A servo gear unit has a standard shaft end. This part carries a rack pinion on it, well forward of the unit. Stations run forward from the shaft's shoulder.

- Shaft: 25 k6, 50 mm long, with an 8 x 7 x 40 key; its shoulder is 30 mm across.
- Pinion: bore 42 mm from station 36.5 to 56.5, shrunk on, with a keyway 12 mm wide and 3.3 mm deep for a square-ended key 12 x 8 x 16.
- At 56.5 a disc, pulled by a screw in the shaft, clamps the pinion and through it this part. It must touch the pinion only.
- Fixed bores round it: 73 mm up to station 3, then 80 mm up to 15.
- Load: 130 N m, and 2.77 kN across the axis at station 50.5.
- It comes off the shaft for service.
- Dust and occasional washing. Yearly need: 3,000.

The part is round with two keyways, so it is turned from C45 bar. It is 56 mm long and ends 0.5 mm short of the disc, which therefore bears on the pinion.

The spigot is ground to 42.04 mm for the shrink fit. Behind it, a 70 mm collar gives the pinion a broad face to lie against. The collar stops 5 mm before the shaft's shoulder, because in the 73 mm bore it would run with only 1.5 mm of room. A 36 mm neck bridges the rest.

The bore is 25.03 mm, which lets the hub slide off the shaft. The shaft's key then carries all the torque: 10.4 kN over 32 x 3 mm, or 108 MPa.

From station 35 to the front end the bore is turned to 25.05 mm. The shrunk-on pinion presses on the spigot with about 56 MPa and closes the bore there by 0.02 mm. A bore of 25.03 mm would shrink to 25.01 mm and could jam, as a k6 shaft may measure 25.015 mm; the wider one shrinks to 25.03 mm and leaves that shaft 0.015 mm of play.

The two keyways must lie opposite each other. The pinion key's seat goes down to a radius of 16 mm and the shaft's keyway up to 15.8 mm; on the same side only 0.2 mm would remain. The seat is open at the spigot's end. Zinc plating protects all but the fits.

The part in build123d (millimetres):

```python
"""Pinion hub.

Its z is 0 at the spigot's end, station 56, and runs backward to the shaft's shoulder.
Values named _X, and the pinion's x, count backward from station 15.
"""

import math
from collections import namedtuple
from build123d import *

RACK_PRESS = 0.04
SLIP = 0.03  # the hub's bore over the shaft's nominal diameter
LEAD = 0.5  # lead-in chamfer
CENTRE_HOLE = 3  # deep
Key = namedtuple("Key", "width height length shaft_depth hub_depth")
Gear = namedtuple("Gear", "module teeth helix shift x width backlash")
HUB_KEY = Key(12, 8, 16, 5, 3.3)  # DIN 6885 B, with square ends
END_KEY = Key(8, 7, 40, 4, 3.3)
RACK_PINION = Gear(2.5, 40, 0, 0, -49.5, 28, 0.08)  # for a straight rack of module 2.5, 20 degrees
HUB_D, HUB_X = 70, RACK_PINION.x + RACK_PINION.width
HUB_SPIGOT_D, HUB_START_X, HUB_BACK_X, HUB_NECK_D = 42, -41, 10, 36
PLATE_THICK = 15
FLANGE_X = PLATE_THICK
SHAFT_END_D = 25


def rounded(points):
    """A polygon; a third number rounds that corner."""
    with BuildSketch() as shape:
        with BuildLine():
            Polyline([p[:2] for p in points], close=True)
        make_face()
        for y, z, radius in (p for p in points if len(p) > 2):
            fillet(shape.vertices().sort_by_distance((y, z))[0], radius)
    face = shape.face()
    return face if face.normal_at().Z > 0 else -face


def rise(length, angle):
    return length * math.tan(math.radians(angle))


def turned(outline):
    """A closed outline of (radius, z), revolved."""
    with BuildPart() as body:
        revolve(Plane.XZ * rounded(outline), Axis.Z)
    return body.part


def stepped(start, steps, inside=False):
    """(radius, z) along a shaft or bore of steps (diameter, end station), with a lead-in on each edge that stands out; a step under 1 is all lead-in."""
    way, points, z = -1 if inside else 1, [], 0
    sizes = [None, *(d for d, _ in steps), None]
    for before, (d, end), after in zip(sizes, steps, sizes[2:]):
        first, last = (LEAD if other is None or way * (d - other) >= 2 else max(way * (d - other) / 2, 0) for other in (before, after))
        points += [(d / 2 - way * first, z), (d / 2, z + first)] if first else [(d / 2, z)]
        z = end - start
        points += [(d / 2, z - last), (d / 2 - way * last, z)] if last else [(d / 2, z)]
    return [point for point, before in zip(points, [(0, 0), *points]) if math.dist(point, before) > 1e-6]


def round_body(start, steps, bores=None, centres=(False, False)):
    """centres: which ends of a shaft have a 60 degree centre hole."""
    outside, mouth = stepped(start, steps), rise(CENTRE_HOLE, 30)
    front = [(mouth, 0), (0, CENTRE_HOLE)] if centres[0] else [(0, 0)]
    back = [(0, outside[-1][1] - CENTRE_HOLE), (mouth, outside[-1][1])] if centres[1] else [(0, outside[-1][1])]
    inside = stepped(start, bores, True) if bores else front + back
    return turned([*outside, *reversed(inside)])


def keyway(key, bore_d, length):
    """The broached keyway in a hub, on its +X side."""
    with BuildPart() as way:
        Box(bore_d / 2 + key.hub_depth, key.width, length, align=(Align.MIN, Align.CENTER, Align.MIN))
    return way.part


HUB_STEPS = [(HUB_SPIGOT_D + RACK_PRESS, HUB_X), (HUB_D, HUB_BACK_X), (HUB_NECK_D, FLANGE_X)]
HUB_BORE = SHAFT_END_D + SLIP
PINION_SQUEEZE = 0.02  # the shrunk-on pinion closes the bore by this much, so it is turned wider there
HUB_BORES = [(HUB_BORE + PINION_SQUEEZE, HUB_X + 1.5), (HUB_BORE, FLANGE_X)]
HUB_SEAT_R = 3  # the corners at the closed end of the key's seat
HUB_SEAT_L = HUB_KEY.length + HUB_SEAT_R

with BuildPart() as hub:
    add(round_body(HUB_START_X, HUB_STEPS, HUB_BORES))
    add(keyway(END_KEY, SHAFT_END_D, FLANGE_X - HUB_START_X), mode=Mode.SUBTRACT)
    with BuildSketch(Plane.YZ.offset(HUB_KEY.shaft_depth - HUB_SPIGOT_D / 2)):  # the seat is open toward the spigot's end
        RectangleRounded(HUB_KEY.width, 2 * HUB_SEAT_L, HUB_SEAT_R)
    extrude(amount=-HUB_KEY.height, mode=Mode.SUBTRACT)

result = hub.part
```
